Nine of these close the aperture of a small camera lens. At 60,000 lenses a year that is 540,000.

All sizes in mm from the lens axis:
- Fully open, a circle of 14 stays clear. Fully closed, the nine leave an opening of about 2, nearly round at every stop.
- Each turns on a fixed pin, 1.5 in diameter, at radius 11.5. The pins are 40° apart.
- Each is driven by a 1.2 peg at radius 16.5 on a common ring. Open, the peg is on the same radius line as the pin. The ring turns 9.8° to close.
- The whole stack, blades crossing each other, has 1.3 between its floor and the ring.
- Guide rods begin at radius 19.3.
- The blades run dry, in the light path, and move at every picture.

Nine blades in 1.3 mm leave 0.14 mm each, so I use 0.1 mm spring steel. It stays flat at that thickness and slides dry. Blackening keeps light from glinting off it. At this number a progressive die is the only sensible way.

The peg starts 5 mm from the pin. When the ring has turned 9.8°, it stands 4.76 mm out and 2.81 mm across, which is 5.53 mm away at 30.5°. So the blade swings about 30°, and its slot lets the peg's centre run from 5.0 to 5.6 mm. Hole and slot are 0.03 mm larger than their pins, because play there shows as unevenness between the blades.

Open, the inner edge follows the clear circle and stays just outside it. Closed, its rounded bend comes to about 1 mm from the axis. The tail ends at radius 18.5 mm, inside the rods.

CAD program (OpenSCAD, mm):

```openscad
// Iris blade. About its pivot.

$fn = 96;

BLADE_T = 0.1;
PIVOT_D = 1.5;
PIVOT_R = 11.5;
PEG_R = 16.5;
IRIS_R = 7;

BLADE_SLOT = [PEG_R - PIVOT_R, PEG_R - PIVOT_R + 0.6];
PEG_D = 1.2;
BLADE_PLAY = 0.03;
BLADE_BACK = from_pivot([[12.2, 24, 1], [10.6, 32, 1], [10.7, 55, 6], [10.5, 80, 6]]);
BLADE_EDGE = from_pivot([for (a = [75, 45, 15]) [IRIS_R + 0.25, a, 6]]);
BLADE_OUTLINE = [
    [7, -1.5, 1], [7, 1.5, 1], [0.6, 1.5, 0.5],
    each BLADE_BACK,
    [-13.4, 10.3, 0.6], [-13.4, 7.1, 0.6],
    each BLADE_EDGE,
    [-4, -1.5, 1]
];

function around(r, angle) = [r * cos(angle), r * sin(angle)];

// (r, angle, radius) corners about the iris axis, as (x, y, radius) about the pivot
function from_pivot(side) = [
    for (c = side)
        let (p = around(c[0], c[1]))
        [p.x - PIVOT_R, p.y, c[2]]
];

function unit(v) = v / norm(v);

// Points of the arc that rounds a corner between its two neighbours
function corner_arc(before, point, after, radius) =
    let (
        a = unit(point - before),
        b = unit(after - point),
        turn = atan2(cross(a, b), a * b),
        r = sign(turn) * radius,
        centre = point - a * r * tan(turn / 2) + [-a.y, a.x] * r,
        heading = atan2(a.y, a.x),
        steps = max(2, ceil(abs(turn) / 360 * $fn))
    )
    [for (i = [0 : steps]) centre + around(r, heading + turn * i / steps - 90)];

// A closed line through (x, y, radius) corners, counter-clockwise.
module outline(corners) {
    n = len(corners);
    points = [for (c = corners) [c.x, c.y]];
    polygon([
        for (k = [0 : n - 1])
            each corner_arc(points[(k + n - 1) % n], points[k], points[(k + 1) % n], corners[k][2])
    ]);
}

linear_extrude(BLADE_T)
    difference() {
        outline(BLADE_OUTLINE);
        circle(d = PIVOT_D + BLADE_PLAY);
        hull()
            for (x = BLADE_SLOT)
                translate([x, 0])
                    circle(d = PEG_D + BLADE_PLAY);
    }
```
